- Removable cover over the equipment bay of a small model aircraft, opened by hand on the field.
- Datum: centre plane, y aft from the nose, z up from the belly, in mm.
- It rests on a seat that falls from z 41 at y 11 to z 34 at y 30, runs level to y 82, then climbs to z 56 at y 119.5.
- The bay's opening is 24 wide from y 26 to 114 at z 29.5, with 8 mm front and 3 mm rear corners, and widens upward by 1° a side.
- The outside continues the body: 39 wide and 55 high at y 76.
- Two magnets, Ø3 x 2, lie flush in the seat at x ±15.3, y 76.
- Plugs and wires below rise to z 40.
- It must not slide or turn in the airflow, and should weigh little.
- 5,000 a year, used outdoors.

Magnets hold well against lifting but poorly against sliding, so I separate the two jobs. A tongue at each end enters the bay's opening and stops the canopy from sliding or turning. The front one reaches 3 mm below the level seat. Both have a 0.8 mm chamfer to find the opening. Two magnets, opposite those in the seat, only hold the cover down.

It is steam-moulded in black foam, which is light and tolerates being dropped. Between y = 34 and 106 the inside is hollowed to a 3.2 mm wall, which gives the wires their room. Two posts are left standing in the hollow, with 3.2 mm of foam on the inner side of each magnet.

The outer edge is rounded by 1.2 mm. A frame 2.4 mm wide stands 0.4 mm proud round the rim, and a row of nine small pips runs along each side.

The part in CadQuery (millimetres):

```python
"""Canopy."""

import math
import cadquery as cq

LEFT, RIGHT = 1, -1
DATUM = 27  # height of the thrust line and of the hinge lines
DRAFT = 1
HULL = [(-2, 9.8, 17.3, 36.7, 2.1), (10, 12.7, 12.5, 41.5, 2.3), (23, 15.3, 8, 46, 2.4), (47, 18.2, 3, 52, 2.5), (76, 19.5, 0, 55, 2.5),
        (105, 19.5, 0, 55.5, 2.5), (133, 18.2, 0, 55, 2.5), (155, 16.8, 1, 53, 2.5), (186, 15, 2, 49, 2.5), (221, 13, 4, 44, 2.4),
        (250, 11.7, 8, 41, 2.4), (282, 10, 11, 39.5, 2.4), (326, 8.5, 14, 39, 2.4), (350, 8.2, 15, 39, 2.4), (382, 7.7, 15.5, 39, 2.4),
        (394, 6.6, 17, 38.5, 2.3), (400, 4.8, 20, 37, 2.2), (403, 2, 25, 34, 2)]
WALL = 3.2
SEAT_Z = 34
SEAT_FRONT = [(7, 45), (11, 41.3), (17, 37), (23, 34.8), (30, SEAT_Z)]
SEAT_REAR = [(82, SEAT_Z), (96, 36), (106, 40.5), (114, 47.5), (119.5, 56), (121, 60)]
CANOPY_EDGE, CANOPY_FRAME_W, CANOPY_FRAME_H = 1.2, 2.4, 0.4  # a raised frame runs round the rim
PIP_D, PIP_H, PIP_FIRST, PIP_PITCH, PIPS, PIP_ABOVE = 1.6, 0.25, 29, 9, 9, 5  # a row of pips along each side, above the seat
TONGUE_LONG, TONGUE_DEEP, REAR_TONGUE_Z, TONGUE_CHAMFER = 7, 3, 40, 0.8  # the canopy's tongues in both ends of the bay
HOLLOW_FRONT, HOLLOW_REAR = 34, 106  # room for plugs and wires in the canopy
MAGNET_D, MAGNET_H, MAGNET_X, MAGNET_Y = 3, 2, 15.3, 76
BAY_FRONT = 26
BAY_REAR = 114
BAY_W = 24
BAY_LIP = 29.5
BAY_CORNER = 8
SPAN = 440
WING = [(0, 135, 216, 8, 0, 0), (20, 135.3, 215.9, 8, 0, 0), (40, 135.6, 215.7, 7.9, 0, 3.6), (60, 136, 215.5, 7.8, 0, 3.6), (120, 138, 214, 7.2, 0, 3.1),
        (147, 140, 213, 6.8, 0, 2.8), (162, 142, 212, 6.4, 0.8, 2.4), (175, 146, 212, 6, 2.5, 2), (186, 150, 213, 5.6, 5, 1.6), (195, 155, 215, 5.2, 7.8, 1.2),
        (204, 162, 216.5, 4.8, 11, 0.8), (210, 169, 217.5, 4.5, 13.5, 0.5), (215, 178, 218, 4.2, 15.8, 0.2), (218, 187, 218, 4, 17.2, 0),
        (SPAN / 2, 203, 217.5, 3.6, 18.2, 0)]


def eased(rows, count):
    """Rows at even steps, on curves that pass through the given ones and never overshoot them."""
    steps = [math.dist(a[:4], b[:4]) for a, b in zip(rows, rows[1:])]
    rates = [[(v - u) / h for u, v in zip(a, b)] for a, b, h in zip(rows, rows[1:], steps)]
    slopes = [rates[0], *([2 * p * q / (p + q) if p * q > 0 else 0 for p, q in zip(a, b)] for a, b in zip(rates, rates[1:])), rates[-1]]
    out = []
    for i in range(count):
        s, k = i * sum(steps) / (count - 1), 0
        while k < len(steps) - 1 and s > steps[k]:
            s, k = s - steps[k], k + 1
        t, h = s / steps[k], steps[k]
        out.append([(1 + 2 * t) * (1 - t) ** 2 * a + t * (1 - t) ** 2 * h * p + t * t * (3 - 2 * t) * b + t * t * (t - 1) * h * q
                    for a, b, p, q in zip(rows[k], rows[k + 1], slopes[k], slopes[k + 1])])
    return out


def on_hoop(y, half, low, high, full, step, lean):
    """A point of the superellipse, so many tenths of the way from the back to the belly."""
    across, up = math.sin(step * math.pi / 10), math.cos(step * math.pi / 10)
    size = (abs(across) ** full + abs(up) ** full) ** (1 / full)
    x = half * across / size
    return x, y, (low + high) / 2 + ((high - low) / 2 - lean * abs(x)) * up / size


def back(*row):
    """The upper part of the hull's section, from side to side."""
    points = [cq.Vector(*on_hoop(*row, k, 0)) for k in range(-6, 7)]
    return cq.Wire.assembleEdges([cq.Edge.makeSpline(points, parameters=list(range(len(points)))), cq.Edge.makeLine(points[-1], points[0])])


def inset(y, half, low, high, full, by=WALL):
    return y, half - by, low + by, high - by, full


HULL_ROWS = eased(HULL, 56)


def seat(below=0, half=30, top=110):
    """All that lies above the canopy's seat, or above a face so far below it."""
    line = (
        cq.Workplane("YZ")
        .spline(SEAT_FRONT, tangents=[(1, -1), (1, 0)])
        .lineTo(*SEAT_REAR[0])
        .spline(SEAT_REAR, tangents=[(1, 0), (1, 3)])
    )
    front, rear = SEAT_FRONT[0], SEAT_REAR[-1]
    if below:
        wire = line.wire().val()
        points = []
        for k in range(31):
            point, along = wire.positionAt(k / 30), wire.tangentAt(k / 30)
            points.append((point.y + along.z * below, point.z - along.y * below))
        line = cq.Workplane("YZ").spline(points)
        front, rear = points[0], points[-1]
    return line.lineTo(rear[0], top).lineTo(front[0], top).close().extrude(half, both=True)


def bay_outline(z):
    """The bay's opening at that height: round in front, nearly square behind."""
    grown = (z - BAY_LIP) * math.tan(math.radians(DRAFT))
    outline = (
        cq.Sketch()
        .rect(BAY_W + 2 * grown, BAY_REAR - BAY_FRONT + 2 * grown)
        .vertices("<Y").fillet(BAY_CORNER + grown)
        .reset()
        .vertices(">Y").fillet(3 + grown)
        .reset()
    )
    return outline.faces().val().outerWire().moved(cq.Location((0, (BAY_FRONT + BAY_REAR) / 2, z)))


def pocket(z, y0, y1, width, corner, depth):
    """A drafted pocket that hangs from its floor at z, from y0 to y1."""
    floor = cq.Sketch().rect(width, y1 - y0).vertices().fillet(corner).reset()
    plane = cq.Plane(origin=(0, (y0 + y1) / 2, z), xDir=(1, 0, 0), normal=(0, 0, -1))
    return cq.Workplane(plane).placeSketch(floor).extrude(depth, taper=-DRAFT)


def canopy_back(by):
    """The hull's back ahead of the wing, so far under its skin."""
    return cq.Solid.makeLoft([back(*inset(*row, by=by)) for row in HULL_ROWS if row[0] < WING[0][1]])


def largest_face(shape):
    return max(shape.Faces(), key=lambda face: face.Area())


def first_hit(shape, start, end):
    """Where the line from start to end enters the shape."""
    start = cq.Vector(*start)
    inside = cq.Edge.makeLine(start, cq.Vector(*end)).intersect(shape)
    return min((v.Center() for v in inside.Vertices()), key=lambda p: (p - start).Length)


def ball_cap(point, normal, across, high):
    """A ball that stands out of the skin by high at the point."""
    radius = (across ** 2 / 4 + high ** 2) / (2 * high)
    centre = point + normal * (high - radius)
    ball = cq.Workplane(cq.Plane(centre, xDir=normal * -1, normal=normal.cross(cq.Vector(0, 1, 0)))).sphere(radius)
    return ball.intersect(cq.Workplane(cq.Plane(point - normal * (0.8 * high), normal=normal)).circle(across).extrude(2 * high))


def canopy_pips():
    body, rest, pips = canopy_back(CANOPY_FRAME_H), seat().val(), []
    skin = largest_face(body)
    for y in (PIP_FIRST + k * PIP_PITCH for k in range(PIPS)):
        z = first_hit(rest, (1, y, 0), (1, y, 2 * DATUM)).z + PIP_ABOVE
        for side in (LEFT, RIGHT):
            point = first_hit(body, (side * BAY_W, y, z), (0, y, z))
            pips.append(ball_cap(point, skin.normalAt(point), PIP_D, PIP_H).val())
    return cq.Workplane("XY").newObject(pips)


def canopy_dome():
    dome = cq.Workplane(obj=canopy_back(0)).intersect(seat())
    dome = dome.newObject(largest_face(dome.val()).Edges()).fillet(CANOPY_EDGE)
    return dome.cut(seat(-CANOPY_FRAME_W).cut(canopy_back(CANOPY_FRAME_H))).union(canopy_pips())


def canopy_tongue(z, high, y0, y1):
    """It fills the bay's opening from y0 to y1, down to z."""
    bottom = bay_outline(z)
    top = bottom.offset2D(high * math.tan(math.radians(DRAFT)), "intersection")[0].moved(cq.Location((0, 0, high)))
    stretch = cq.Workplane("XY", origin=(0, (y0 + y1) / 2, z)).rect(2 * BAY_W, y1 - y0).extrude(high, taper=-DRAFT)
    return (
        cq.Workplane(obj=cq.Solid.makeLoft([bottom, top]))
        .edges().filter(lambda e: e.Center().z < z + TONGUE_CHAMFER).chamfer(TONGUE_CHAMFER)
        .intersect(stretch)
    )


def canopy_hollows():
    magnets = [(side * MAGNET_X, MAGNET_Y) for side in (LEFT, RIGHT)]
    cone = cq.Solid.makeCone(MAGNET_D / 2 + WALL, MAGNET_D / 2 + WALL + 0.5, BAY_W)
    posts = cq.Workplane("XY", origin=(0, 0, SEAT_Z - 2)).pushPoints(magnets).eachpoint(lambda loc: cone.moved(loc), True)
    holes = cq.Workplane("XY", origin=(0, 0, SEAT_Z + MAGNET_H)).pushPoints(magnets).circle(MAGNET_D / 2).extrude(-(MAGNET_H + 1))
    return (
        cq.Workplane(obj=canopy_back(WALL + CANOPY_FRAME_H))
        .intersect(pocket(2 * DATUM, HOLLOW_FRONT, HOLLOW_REAR, 2 * BAY_W, 4, 2 * DATUM - SEAT_Z + 1))
        .cut(posts)
        .union(holes)
    )


result = (
    canopy_dome()
    .union(canopy_tongue(SEAT_Z - TONGUE_DEEP, 2 * TONGUE_DEEP, BAY_FRONT - 1, BAY_FRONT + TONGUE_LONG))
    .union(canopy_tongue(REAR_TONGUE_Z, 3 * TONGUE_DEEP, HOLLOW_REAR - 2, BAY_REAR + 1))
    .cut(canopy_hollows())
)
```
